- Supports the free end of a motor-driven lead screw, and stops the driven plate if it overruns.
- Measured in mm from the screw axis:
  - base 33 below, 6 or 12 thick, with M4 screws coming up 12 either side, 6 behind the face that stops the plate;
  - driven plate 14 to 20 below, arriving flat from the motor's side;
  - passing scanner 24 to one side.
- Screw: 8 across, ending in a journal 5 across and 7 long.
- Bearing on the journal: 5 x 16 x 5, starting at the journal's shoulder, level with the face that stops the plate. Only its outer ring may touch the block.
- Load: the screw's weight in work; 300 N from the plate if the drive runs on into the stop.
- Dry, indoor use. Disassembly is not planned.
- Two drives per instrument, 200 blocks a year.

This block does two jobs on one face: it seats a bearing, and 6 mm below the bearing it meets the driven plate. A milled upright of aluminium 6061-T6, 34 x 47 x 12 mm and anodised, does both.

The bearing seat is 16.03 mm across and 5 mm deep, so the bearing ends flush with the stop face. The 0.03 mm leaves room for retaining compound, which holds the outer ring without a cover or a press fit. Behind it the bore narrows to 13 mm. That leaves a 1.5 mm ledge for the outer ring, and inner ring and journal turn free.

At the stop the plate pushes with 300 N, at most 19 mm above the base. With 12 mm of thickness the foot screws stand 6 mm from the tilting edge, so each takes 300 × 19 / 6 / 2 = 475 N. They enter M4 threads 10 mm deep.

The model, in CadQuery:

```python
"""End block."""

import cadquery as cq

AXIS_H = 33
BLOCK_T = 12
BLOCK_FEET = (-12, 12)
PITCH = {3: 0.5, 4: 0.7, 5: 0.8, 6: 1, 8: 1.25}


def tapped(places, d, depth):
    """Blind threads, drilled three pitches deeper."""
    threads = places.circle(d / 2).extrude(-depth)
    drilled = places.circle(round(d - PITCH[d], 1) / 2).extrude(-(depth + 3 * PITCH[d]))
    return threads.union(drilled)


def upright(width, below, above, thickness):
    feet = cq.Workplane("XZ", origin=(0, -below, 0)).pushPoints([(u, thickness / 2) for u in BLOCK_FEET])
    return (
        cq.Workplane("XY", origin=(0, -below, 0))
        .box(width, below + above, thickness, centered=(True, False, False))
        .edges("|Z and >Y")
        .fillet(4)
        .cut(tapped(feet, 4, 10))
    )


end = (
    upright(34, AXIS_H, 14, BLOCK_T)
    .cut(cq.Workplane("XY").circle(13 / 2).extrude(BLOCK_T))
    .cut(cq.Workplane("XY").circle(16.03 / 2).extrude(5))  # bearing 625
)

result = end
```
